The chassis carries every unit of a 17.6 kg robotic mower that lives in the rain; 15,000 are needed a year. Positions are in mm from the lawn under the middle of the drive axle: x left, y rear, z up. Two drive units lie at y 0, z 105, with 58 mm spigots, flange faces at x ±168, four screws on a 76 mm circle, and 52 mm motors reaching in to x ±10. The caster's 12 mm bushes sit at (27, −427), z 104 to 150; kerbs knock its wheel with 300 N at z 40. The cutting unit's plate lies under z 130, with screws at x −39 and −11, y −317, −275 and −233, and brings 19 N m; above the plate the unit stands right of x −75 from y −332 to −218, and its deck, which stays below z 121, reaches left to x −24 and back to y −162. A lifting handle turns on pins at y 112, z 76, with arms at x ±72; it tips 15° against springs at y 121, and a sensor over its right arm's front end, at y 88, feels it. A 150 mm square circuit board lies at (74, −260, 143). A sealed cover closes the top at z 176; the battery well in it drains through the rear floor at (0, −102) and (0, 30). Two pickup coils stand on the front floor at (−92, −396) and (92, −380), two charging contacts are bolted under it at (5, −426) and (53, −426), and a rubber buffer buttons into the front wall at x −24, z 150.

One deep tub leaves a single long joint to seal, at the top. I mould it in PP, which is tough, stands wet and takes thread-forming screws. Walls are 3 mm with 1.5° draft.

The floor has two levels. At the rear its underside is at 66 mm, which leaves 10 mm between floor and motors. In front it rises to 130 mm, over the caster and the cutting unit's plate. The right side steps in round the cutting unit.

Two slides form the seats of the drive units. The caster's sleeve is reamed in a jig, and two 2.8 mm ribs run from it under the floor to the step, to carry a kerb knock back. Gussets join the side wall to the bosses of the plate's screws, where the 19 N m enters. Each handle arm hangs between two fins, so its pin is held at both ends. A flange round the rim holds a gasket groove, with 16 screw bosses outside it, so no screw opens a way in.

The model, in build123d:

```python
"""Chassis."""

import math
from build123d import *

WALL = 3  # of the large mouldings
DRAFT = 1.5
AXLE_Z = 105
BEZEL_AT = (47, -478.3, 153)
SOCKET_PITCH = 48
BUFFER_X = -24
BUFFER_Z = 150
BUFFER_STEM = 8
RIM_Z, FRONT_FLOOR_Z, REAR_FLOOR_Z = 176, 130, 66
TUB = [(75, -443, 40), (160, -345, 50), (160, 130, 24), (-160, 130, 24), (-160, -150, 24), (-52, -150, 20), (-52, -356, 20), (-128, -356, 14), (-128, -398, 30), (-75, -443, 40)]
KEEL = [(-470, FRONT_FLOOR_Z), (-154, FRONT_FLOOR_Z, 8), (-151, REAR_FLOOR_Z, 10), (62, REAR_FLOOR_Z, 30), (122, 140, 30), (134, 190), (-470, 190)]  # its underside in y, z
FLANGE_W = 13.5
GROOVE_W = 4.4
GROOVE_H = 2.7
FLANGE_Z = RIM_Z - GROOVE_H - WALL
COVER_SCREWS = [(x, y, 1 if x > 0 else -1, 0) for x in (-169, 169) for y in (-100, 62)] + [(169, -215, 1, 0), (169, -320, 1, 0), (120, -405, 0.76, -0.65), (47, -452, 0, -1),
                (-50, -452, 0, -1), (-107, -427.6, -0.65, -0.76), (-95, -347, 0, 1), (-61, -295, -1, 0), (-61, -195, -1, 0), (-115, -159, 0, -1), (-126, 139, 0, 1), (126, 139, 0, 1)]  # x, y and the way out
HANDLE_Z = 86
HANDLE_X = 72
HANDLE_PIVOT = (112, 76)
HANDLE_PIN_D = 6
HANDLE_TIPS = 15
FIN_X = 13.3
POD_Y, POD_Z, POD_BOARD_Z = 88, 90, 96.6  # a pod of the tub over each arm's front end; the right one holds the handle's sensor
SPRING_Y = 121
SPRING_D = 8
SPRING_L = 24
SPRING_BOSS_D = 13
COILS = [(-92, -396), (92, -380)]
BOARD_AT = (74, -260, 143)
BOARD_HOLES = [(x, y) for x in (-70, 70) for y in (-70, 70)] + [(8, 70), (8, -6)]
SENSOR_PITCH = 26
DRAINS = [(0, -102), (0, 30)]
DRAIN_SEAL = (30, 6, 4.45, 12)
NOSE_BOLT_Y = -426
NOSE_CRANK = 18
LIMITER_D = 6  # brass sleeves carry the clamping force and the current of each terminal through its wall
SEAT_X = 168
SEAT_D = 58
SEAT_PCD = 76
SEAT_SEAL_T = 3
BLADE_AT = (-138, -275)
GUIDE_X = 50
FOOT_SCREWS = [(x, y) for x in (49, 77) for y in (-42, 0, 42)]  # of the cutting unit's plate, from the point BLADE_AT moved by GUIDE_X in x
CASTER_AT = (27, -427)
SLEEVE_Z, SLEEVE_D = (104, 150), 12
BRACE_ASIDE, BRACE_T, BRACE_END = 7, 2.8, -150  # two ribs under the front floor, from the sleeve back to the floor's step
SUMP_Z = 137


def outline(corners, grow=0, plane=Plane.XY):
    """A closed wire through corners (u, v) or (u, v, radius), counter-clockwise, moved outward by grow."""
    edges, ends = [], []
    for k, corner in enumerate(corners):
        before, at, after = (Vector(*c[:2]) for c in (corners[k - 1], corner, corners[(k + 1) % len(corners)]))
        a, b = (at - before).normalized(), (after - at).normalized()
        turn = math.atan2(a.cross(b).Z, a.dot(b))
        out = Vector(a.Y + b.Y, -a.X - b.X).normalized()
        at += out * (grow / math.cos(turn / 2))
        r = max(corner[2] + grow * math.copysign(1, turn), 0.3) if len(corner) > 2 else 0
        back = r * math.tan(abs(turn) / 2)
        ends.append((at - a * back, at - out * math.copysign(r / math.cos(turn / 2) - r, turn) if r else None, at + b * back))
    for (start, middle, end), following in zip(ends, ends[1:] + ends[:1]):
        if middle is not None:
            edges.append(Edge.make_three_point_arc(*map(plane.from_local_coords, (start, middle, end))))
        if (following[0] - end).length > 1e-6:
            edges.append(Edge.make_line(plane.from_local_coords(end), plane.from_local_coords(following[0])))
    return Wire(edges)


def box_corners(x0, x1, y0, y1, r=0):
    return [(x, y, r) if r else (x, y) for x, y in ((x0, y0), (x1, y0), (x1, y1), (x0, y1))]


def prism(corners, z0, z1, draft=0, grow=0, plane=Plane.XY):
    """The outline at z0, carried to z1 and narrowing on the way by the draft angle."""
    face = Face(outline(corners, grow, plane.offset(z0)))
    if not draft:
        return Solid.extrude(face, plane.z_dir * (z1 - z0))
    return Solid.make_loft([face.outer_wire(), outline(corners, grow - abs(z1 - z0) * math.tan(math.radians(draft)), plane.offset(z1))], ruled=True)


def post(x, y, z0, z1, d, draft=0, plane=Plane.XY):
    """A round post or hole, d across at z0, that narrows toward z1 by the draft angle."""
    base = Plane(plane.from_local_coords((x, y, z0)), x_dir=plane.x_dir, z_dir=plane.z_dir * math.copysign(1, z1 - z0))
    if not draft:
        return Solid.make_cylinder(d / 2, abs(z1 - z0), base)
    return Solid.make_cone(d / 2, d / 2 - abs(z1 - z0) * math.tan(math.radians(draft)), abs(z1 - z0), base)


def rib(a, b, z0, z1, thick=2, draft=0.5):
    """A rib from a to b, with its root at z0 and its tip at z1."""
    a, b = Vector(*a), Vector(*b)
    return prism(box_corners(0, (b - a).length, -thick / 2, thick / 2), z0, z1, draft, plane=Plane(a, x_dir=b - a, z_dir=(0, 0, 1)))


def gusset(x, y, u, v, corners, root, tip, thick, draft=0.5):
    """A drafted rib of outline corners (r, z), which stands on (x, y) and points along (u, v)."""
    fin = Plane((x, y, 0), x_dir=(u, v, 0), z_dir=(v, -u, 0))
    return prism(corners, -2, 2, plane=fin) & rib((x, y), (x + 120 * u, y + 120 * v), root, tip, thick, draft)


def around(radius, count, start=0, x=0, y=0):
    return [(x + radius * math.cos(a), y + radius * math.sin(a)) for a in (math.radians(start + 360 * k / count) for k in range(count))]


FLANK = Plane.YZ  # u = y, v = z, toward the left
SIDES = (-1, 1)  # right, left


def buffer_plane():
    lean = math.radians(DRAFT)
    return Plane((BUFFER_X, TUB[0][1] + (RIM_Z - BUFFER_Z) * math.tan(lean), BUFFER_Z), x_dir=(1, 0, 0), z_dir=(0, -math.cos(lean), -math.sin(lean)))


def tub_form(inset):
    """The chassis tub as a solid, inset from its outside."""
    pods = [prism(box_corners(s * HANDLE_X - 22, s * HANDLE_X + 22, 60, POD_Y + 15, 5), POD_Z + inset, 130, -DRAFT, -inset) for s in SIDES]
    return (prism(TUB, RIM_Z, REAR_FLOOR_Z - 5, DRAFT, -inset) & prism(KEEL, -200, 200, grow=-inset, plane=FLANK)).fuse(*pods)


def handle_stop_z():
    """The rim of the spring's boss, which the tipped handle meets."""
    (y, z), tip = HANDLE_PIVOT, math.radians(HANDLE_TIPS)
    return z + (HANDLE_Z - z + (SPRING_Y + SPRING_BOSS_D / 2 - y) * math.sin(tip)) / math.cos(tip)


def handle_holes():
    return [post(*HANDLE_PIVOT, s * (HANDLE_X - 17), s * (HANDLE_X + 17), HANDLE_PIN_D + 0.2, plane=FLANK) for s in SIDES]


def axle_plane(side):
    """Its z runs outward along the drive axle, from the centre line."""
    return Plane((0, 0, AXLE_Z), x_dir=(0, side, 0), z_dir=(side, 0, 0))


def foot_screws():
    return [(BLADE_AT[0] + GUIDE_X + x, BLADE_AT[1] + y) for x, y in FOOT_SCREWS]


def nose_bolts():
    return [(BEZEL_AT[0] + side * SOCKET_PITCH / 2 - NOSE_CRANK, NOSE_BOLT_Y) for side in SIDES]


def buffer_hole():
    return post(0, 0, 1, -WALL - 1, BUFFER_STEM, plane=buffer_plane())


PIPE_TOP = SUMP_Z - WALL - DRAIN_SEAL[2]
SENSOR_HOLES = [(side * SENSOR_PITCH / 2, 0) for side in SIDES]
drilled = True

floor, boss_z, (cx, cy) = FRONT_FLOOR_Z + WALL, RIM_Z - 16, CASTER_AT
seats = [axle_plane(side) for side in SIDES]
board_posts = [(BOARD_AT[0] + u, BOARD_AT[1] + v) for u, v in BOARD_HOLES]
pod_posts = [(-HANDLE_X + u, POD_Y) for u, v in SENSOR_HOLES]
fin = [(70, 82), (HANDLE_PIVOT[0] - 8, 66.5, 10), (HANDLE_PIVOT[0] + 10, 66.5, 9), (SPRING_Y + 2, 142), (70, 142)]
with BuildPart() as tub:
    add(tub_form(0))
    # flange, with the gasket's groove and the cover's bosses
    add(prism(TUB, FLANGE_Z, FLANGE_Z + WALL, grow=FLANGE_W))
    add(prism(TUB, FLANGE_Z + WALL, RIM_Z, grow=GROOVE_W + 2).cut(prism(TUB, FLANGE_Z + WALL, RIM_Z, grow=GROOVE_W)))
    add([post(x, y, FLANGE_Z + WALL, RIM_Z, 8) for x, y, u, v in COVER_SCREWS] + [post(x, y, FLANGE_Z, boss_z, 8.4, 1) for x, y, u, v in COVER_SCREWS]
        + [rib((x - 3 * u, y - 3 * v), (x - 11 * u, y - 11 * v), FLANGE_Z, boss_z + 2) for x, y, u, v in COVER_SCREWS])
    # seats of the drive units
    add([post(0, 0, 155, SEAT_X - 0.8 * SEAT_SEAL_T, SEAT_D + 7.2, 1, seat) for seat in seats] + [post(u, v, 155, SEAT_X, 9.4, 1, seat) for seat in seats for u, v in around(SEAT_PCD / 2, 4, 45)])
    # fins for the handle's pins, and bosses that hold its springs and stop it
    for x in (s * HANDLE_X for s in SIDES):
        add([prism(fin, x + s * FIN_X - 3, x + s * FIN_X + 3, plane=FLANK) & rib((x + s * FIN_X, 60), (x + s * FIN_X, 135), 142, 60, 3.9) for s in SIDES])
        add([post(x, SPRING_Y, handle_stop_z(), FLANGE_Z - 2, SPRING_BOSS_D, -0.5), rib((x - FIN_X, SPRING_Y - 2), (x + FIN_X, SPRING_Y - 2), 142, handle_stop_z() + 4, 2.8)])
        add([post(x, SPRING_Y, 85, HANDLE_Z + SPRING_L, SPRING_D + 1.4, 0.5), post(x, SPRING_Y, HANDLE_Z + SPRING_L, 150, SPRING_D - 1.4, 0.5).cut(tub_form(0.5))], mode=Mode.SUBTRACT)
    # ribs that brace the caster's sleeve when its wheel meets a kerb
    add([rib((x, cy), (x, BRACE_END), FRONT_FLOOR_Z + 1, SLEEVE_Z[0] + 2, BRACE_T) for x in (cx + s * BRACE_ASIDE for s in SIDES)])
    add(tub_form(WALL), mode=Mode.SUBTRACT)
    add([post(x, y, POD_Z + 1, z, 6.4, 1) for x, y in pod_posts for z in (POD_BOARD_Z, HANDLE_Z + 0.8)])
    # ribs across both floors
    add([rib((-156, y), (156, y), REAR_FLOOR_Z + 2, REAR_FLOOR_Z + 14) for y in (-115, -55, 45)] + [rib((x, -135), (x, 45), REAR_FLOOR_Z + 2, REAR_FLOOR_Z + 9) for x in (-70, 70)]
        + [rib((-49.5, y), (157.5, y), floor - 1, floor + 5) for y in (-180, -250, -335)] + [rib((x, y), (x, -158), floor - 1, floor + 4.5) for x, y in ((cx, cy + 8), (110, -380))])
    # gussets behind the cutting unit's plate, the handle and the caster
    add([gusset(-50.3, y, 1, 0, [(0, floor - 1), (45, floor - 1), (44, floor + 14), (0, RIM_Z - 9)], floor - 1, RIM_Z - 8, 2.4) for x, y in foot_screws()[:3]]
        + [gusset(side * (HANDLE_X - 27), 44.5, 0, 1, [(0, 60), (85, 60), (85, 164), (0, 79)], REAR_FLOOR_Z, 165, 3.2) & tub_form(WALL / 2) for side in SIDES]
        + [gusset(cx, cy, 0, 1, [(7, floor - 1), (92, floor - 1), (92, floor + 4.8), (7, SLEEVE_Z[1] - 3)], floor - 1, SLEEVE_Z[1], 2.6), rib((cx, cy - 7), (cx, cy - 14), floor - 1, SLEEVE_Z[1] - 3, 2.6)])
    # sleeve of the caster's stem, bosses, coil cups, and the standpipes that drain the battery well
    add([post(cx, cy, FRONT_FLOOR_Z, SLEEVE_Z[0], 19, 1), post(cx, cy, floor, SLEEVE_Z[1], 18.6, 1)] + [post(x, y, REAR_FLOOR_Z + 1, PIPE_TOP, 20.4, 1) for x, y in DRAINS]
        + [gusset(cx, cy, u, v, [(7, SLEEVE_Z[0] + 2), (9.5, SLEEVE_Z[0] + 2), (36, floor - 1), (7, floor - 1)], floor, SLEEVE_Z[0], 2.4) for u, v in ((-0.6, 0.8), (0.6, 0.8))]
        + [post(x, y, floor, floor + 13, 8.8, 1) for x, y in foot_screws()] + [post(x, y, floor, BOARD_AT[2], 6.8, 1) for x, y in board_posts]
        + [post(x, y, floor, floor + 10, 16.4, 1) for x, y in COILS]
        + [rib((x - 8.3, y - 8), (x - 8.3, y + 6), FRONT_FLOOR_Z, FRONT_FLOOR_Z - 1.5) for x, y in nose_bolts()])
    # holes
    add([post(0, 0, SEAT_X, 150, SEAT_D + 1, 0.8, seat) for seat in seats] + [post(u, v, SEAT_X, SEAT_X - 10, 3.5, 0.6, seat) for seat in seats for u, v in around(SEAT_PCD / 2, 4, 45)]
        + [post(x, y, RIM_Z, boss_z + 2.5, 3.5, 0.6) for x, y, u, v in COVER_SCREWS] + [post(x, y, POD_BOARD_Z, HANDLE_Z + 2.1, 2.3) for x, y in pod_posts]
        + [post(x, y, FRONT_FLOOR_Z, floor + 10.5, 3.5, 0.6) for x, y in foot_screws()] + [post(x, y, floor - 1, BOARD_AT[2], 2.3) for x, y in board_posts]
        + [post(x, y, floor, floor + 10, 11.9) for x, y in COILS] + [post(x, y, FRONT_FLOOR_Z, floor, LIMITER_D - 0.1) for x, y in nose_bolts()]
        + [post(cx, cy, *SLEEVE_Z, SLEEVE_D)] + [post(x, y, REAR_FLOOR_Z, PIPE_TOP, 15.8, 1) for x, y in DRAINS], mode=Mode.SUBTRACT)
    if drilled:
        add([*handle_holes(), buffer_hole()], mode=Mode.SUBTRACT)

result = tub.part
```
